The last gear stage of a robot's turning drive needs its small gear.

- It meshes with a 40-tooth wheel, module 1.5, 20 degree pressure angle, at 45 mm centres. The wheel is of quenched and tempered alloy steel; the teeth overlap by 11 mm. Its own teeth are cut 0.02 mm thin.
- The wheel delivers 15 Nm in regular work and 22 Nm at peak, in both directions, at 15 rpm.
- The motor shaft is 12 mm, with a 4 mm wide key that is 9.5 mm long. Between its shoulder and its clip groove there are 11.5 mm. The motor's spigot can sit up to 0.025 mm off centre in the case.
- Play between the teeth should be small, but the gears must never bind.
- It runs in a closed case, greased. Forty are needed each year.

Centres of 45 mm with module 1.5 ask for 60 teeth in all, so the pinion has 20 and the ratio is 2:1. Its width is 11.5 mm, to fill the shaft between shoulder and clip.

The teeth carry 15 / 0.03 = 500 N. In bending that is 500 / (11 × 1.5 × 0.32) = 95 MPa, which is mild. The flanks decide: 474 × √(500 / (11 × 30) × 1.5) gives about 710 MPa of contact pressure, too much for plain carbon steel in its soft state. I use 42CrMo4 bar, bought quenched and tempered to about 30 HRC. It can still be hobbed, so no hardening follows that would warp the teeth.

The blank is turned and bored, the keyway broached, and the teeth hobbed 0.06 to 0.08 mm thin for play. Over the keyway 5.3 mm of metal remains below the tooth roots. A 0.5 mm chamfer at each end of the bore helps it on to the shaft.

Teeth only 0.02 mm thin could bind. With the wheel's 0.02 mm they leave 0.04 mm of play, but run-out of ordinary hobbed teeth (about 0.03 mm on the pinion and 0.04 mm on the wheel, half of which counts) and the motor's spigot can bring the gears 0.06 mm closer, and that takes 2 × tan 20° × 0.06 = 0.044 mm. At 0.06 to 0.08 mm thin, the play is 0.08 to 0.10 mm at true centres, and 0.08 - 0.044 = 0.036 mm is left when the gears are closest. Where the same errors part the gears, it grows to at most 0.10 + 0.044 = 0.144 mm, or 0.28 degrees at the wheel.

The model, in CadQuery, has the pinion's teeth 0.07 mm thin, the middle of their range:

```python
"""Pinion."""

import math
import cadquery as cq

LEAD_IN = 0.5
MODULE = 1.5
PINION_TEETH = 20
BACKLASH = 0.07  # the teeth are hobbed 0.06 to 0.08 thin, so that run-out can't bind them
PINION_W = 11.5
GEARMOTOR_SHAFT = 12
SMALL_KEYWAY = (4, 7.8)


def gear_outline(teeth):
    """Involute spur teeth, 20 degrees, the first on +x."""
    pitch_r, pressure = MODULE * teeth / 2, math.radians(20)
    base_r, tip_r, root_r = pitch_r * math.cos(pressure), pitch_r + MODULE, pitch_r - 1.25 * MODULE
    involute = lambda a: math.tan(a) - a
    half = lambda r: (math.pi * MODULE / 2 - BACKLASH) / (2 * pitch_r) + involute(pressure) - involute(math.acos(min(base_r / r, 1)))
    polar = lambda r, a: (r * math.cos(a), r * math.sin(a))
    foot = 0.3 * MODULE
    radii = [root_r + foot + (tip_r - root_r - foot) * k / 5 for k in range(6)]
    toe, step = half(radii[0]) + 0.7 * foot / root_r, 2 * math.pi / teeth
    outline = cq.Workplane("XY").moveTo(*polar(root_r, -toe))
    for a in (k * step for k in range(teeth)):
        up, down = ([polar(r, a + s * half(r)) for r in radii] for s in (-1, 1))
        outline = (
            outline.lineTo(*up[0])
            .spline(up[1:], includeCurrent=True)
            .threePointArc(polar(tip_r, a), down[-1])
            .spline(down[-2::-1], includeCurrent=True)
            .lineTo(*polar(root_r, a + toe))
            .lineTo(*polar(root_r, a + step - toe))
        )
    return outline.close()


keyway = cq.Workplane("XY").box(SMALL_KEYWAY[1], SMALL_KEYWAY[0], PINION_W, centered=(False, True, False))

result = (
    gear_outline(PINION_TEETH)
    .extrude(PINION_W)
    .cut(cq.Workplane("XY").circle(GEARMOTOR_SHAFT / 2).extrude(PINION_W))
    .edges("%CIRCLE")
    .edges(cq.selectors.RadiusNthSelector(0))
    .chamfer(LEAD_IN)
    .cut(keyway)
)
```
